A long thin shaft is wanted to take a robot's tool-roll drive from a motor behind the elbow to the wrist, inside a rotating tube. From the front face of the wrist's bevel gear, the neighbours are: the gear's keyed 17 mm bore, 0 to 24 mm; a spacer to 29 mm; a 17 × 35 × 10 mm ball bearing to 39 mm, which must locate the shaft; an 18 mm seal lip at 42 to 49 mm; needle bearings for an 18 mm shaft at 176 to 192 and 967 to 983 mm; and the motor's keyed 17 mm socket, from 1,112 to 1,153 mm. Both keys are 5 mm wide. The motor gives 35 N·m at peak and 3,530 rpm, with an 89:1 reducer behind the wrist. The aluminium forearm grows by about 0.25 mm more than the shaft when warm. One goes into each of 1,000 robots a year.

Needle rollers run directly on this shaft, so its surface must be hard and round. Ready-hardened 18 mm shafting offers that over the whole length: I saw it to 1,150 mm and work only the ends. They are ground to 17 mm for gear, bearing and motor, and keyed.

Strength is no problem, as 35 N·m gives about 36 MPa at 17 mm before the keyseat's notch. Twist is 2.6° over the long part, but the reducer cuts that to 0.03° at the tool.

Whirling is the real limit. Held only at its ends, and clamped only in the motor's socket, the shaft would start near 2,900 rpm, below its working speed. With the needle bearings the longest span is 791 mm, and the short spans outside them hold it nearly clamped. I estimate 5,600 rpm, still to be tested.

A circlip groove at 39 mm locates the shaft at the wrist. At the motor it ends 3 mm short of the socket's bottom, so heat can't push on the motor's bearings.

The part in FreeCAD (millimetres):

```python
"""A6 drive shaft."""

import FreeCAD as App
import Part
from FreeCAD import Vector

FOREARM_LENGTH = 1100
PRESS = 0.02
RING_FIT = 0.01
LEAD_IN = 0.5
B6003 = {"bore": 17, "d": 35, "width": 10}
HK1816 = {"bore": 18, "d": 24, "width": 16}
SHAFT_CLIP = {"seat": 17, "groove": 16.2, "slot": 1.1}  # DIN 471
# DIN 6885 A
SMALL_KEY = {"width": 5, "height": 5, "length": 16, "sunk": 3}
LONG_KEY = {"width": 5, "height": 5, "length": 32, "sunk": 3}


def half_section(points):
    return Part.Face(Part.makePolygon([Vector(r, 0, z) for r, z in points + points[:1]]))


def keyseat(d, z, key=SMALL_KEY):
    reach = (key["length"] - key["width"]) / 2
    r = key["width"] / 2
    x = d / 2 - key["sunk"]
    low, high = z - reach, z + reach
    outline = Part.Wire([
        Part.Arc(Vector(x, r, low), Vector(x, 0, low - r), Vector(x, -r, low)).toShape(),
        Part.LineSegment(Vector(x, -r, low), Vector(x, -r, high)).toShape(),
        Part.Arc(Vector(x, -r, high), Vector(x, 0, high + r), Vector(x, r, high)).toShape(),
        Part.LineSegment(Vector(x, r, high), Vector(x, r, low)).toShape(),
    ])
    return Part.Face(outline).extrude(Vector(key["height"], 0, 0))


FORE_REAR = 198
MOTOR_PLATE_T = 22
CROSS_X = 179  # from the wrist's centre to where the bevel gears' axes cross
MITRE_HUB = (24, 48)
GEAR_SHIM = 5
ROTOR_END = 5  # stands out of a motor's flange
WRIST_MOTOR_X = FORE_REAR + MOTOR_PLATE_T
HUB = MITRE_HUB[1] - MITRE_HUB[0]
A6_SOCKET, END_PLAY = 38, 2  # the long shafts are located at the wrist and float at the motors, as the forearm grows with heat
SHAFT_X = CROSS_X + MITRE_HUB[0] - FOREARM_LENGTH
A6_END = WRIST_MOTOR_X - ROTOR_END + A6_SOCKET - SHAFT_X
A6_CLIP_Z = HUB + GEAR_SHIM + B6003["width"]

# Radii and ends of the three steps
seat_r, seat_end = (B6003["bore"] + RING_FIT) / 2, A6_CLIP_Z + 2.5
body_r, body_end = HK1816["bore"] / 2, A6_END - A6_SOCKET - END_PLAY
socket_r = (17 - PRESS) / 2
groove_r, groove_end = SHAFT_CLIP["groove"] / 2, A6_CLIP_Z + SHAFT_CLIP["slot"]

# The chamfers at the shoulders take up the whole step
section = half_section([
    (0, 0),
    (seat_r - LEAD_IN, 0),
    (seat_r, LEAD_IN),
    (seat_r, A6_CLIP_Z),
    (groove_r, A6_CLIP_Z),
    (groove_r, groove_end),
    (seat_r, groove_end),
    (seat_r, seat_end),
    (body_r, seat_end + body_r - seat_r),
    (body_r, body_end - (body_r - socket_r)),
    (socket_r, body_end),
    (socket_r, A6_END - LEAD_IN),
    (socket_r - LEAD_IN, A6_END),
    (0, A6_END),
])
shaft = section.revolve(Vector(0, 0, 0), Vector(0, 0, 1), 360)
shaft = shaft.cut(keyseat(17, HUB / 2, SMALL_KEY))
shaft = shaft.cut(keyseat(17, A6_END - A6_SOCKET / 2, LONG_KEY))

result = shaft
Part.show(result)
```
